- Two keys under a tailstock's foot give it its line in a grinder table's T-slot; 600 a year.
- Datum: the foot's sole; sizes run down unless marked.
- Foot: a groove 14 wide and 3 deep upward. Each key sits 35 from the clamping bolt, over an M4 hole 8.2 deep above the groove's floor.
- Table: throat 14.0 to 14.3 wide and 15 deep. One flank of each key is drawn against the wall.
- Bolt: its neck fills the throat from 9 down.
- Side load: up to 350 N on one key.
- The unit is lifted on and off, and slid along in grit, many times a day.

The narrowest slot sets the width: 13.99 mm, which also leaves 0.01 in the groove. Both flanks are ground, since one locates in the foot and the other on the table.

- **Height:** 9 mm, so 6 hang in the slot and end 3 above the bolt's neck.
- **Length:** 20 mm. The corners are cut back 1.5 over 2.5 mm to lead into the slot, and 15 mm of straight flank remain. With about 5.5 mm of bearing height, 350 N gives 4 MPa.
- **Fixing:** an M4 x 10 cap screw, sunk 5 deep, so that its 4 mm head lies 1 mm below the face. It goes 6 mm into the foot and stays clear of the hole's end.

Pressure is low, but grit wears the flanks. The key is therefore C45, milled from square bar, hardened, then ground.

The part in FreeCAD (millimetres):

```python
"""Key. Origin on the face that lies in the groove."""

import FreeCAD as App
import Part
from FreeCAD import Vector

BREAK = 0.5  # chamfer round the face that hangs lowest in the slot
GROOVE_W = 14
SCREW_HOLE = 4.5
KEY_L = 20
KEY_W = GROOVE_W - 0.01
KEY_H = 9
KEY_LEAD_L, KEY_LEAD_W = 2.5, 1.5  # the corners lead into the slot
KEY_SINK_D = 8
KEY_SINK = 5


def key_outline(stock=0):
    """The key's corners, clockwise, with stock on its flanks."""
    x, y = KEY_L / 2, KEY_W / 2
    flank = x - KEY_LEAD_L * (1 + stock / KEY_LEAD_W)
    half = [(flank, y + stock), (x, y - KEY_LEAD_W), (x, KEY_LEAD_W - y), (flank, -y - stock)]
    return half + [(-u, -v) for u, v in half]


points = [Vector(u, v, 0) for u, v in key_outline()]
key = Part.Face(Part.makePolygon(points + points[:1])).extrude(Vector(0, 0, KEY_H))
top_edges = [e for e in key.Edges if e.CenterOfMass.z > KEY_H - 0.01]
key = key.makeChamfer(BREAK, top_edges)

hole = Part.makeCylinder(SCREW_HOLE / 2, KEY_H)
sink = Part.makeCylinder(KEY_SINK_D / 2, KEY_SINK, Vector(0, 0, KEY_H - KEY_SINK))
key = key.cut(hole).cut(sink)

result = key
Part.show(result)
```
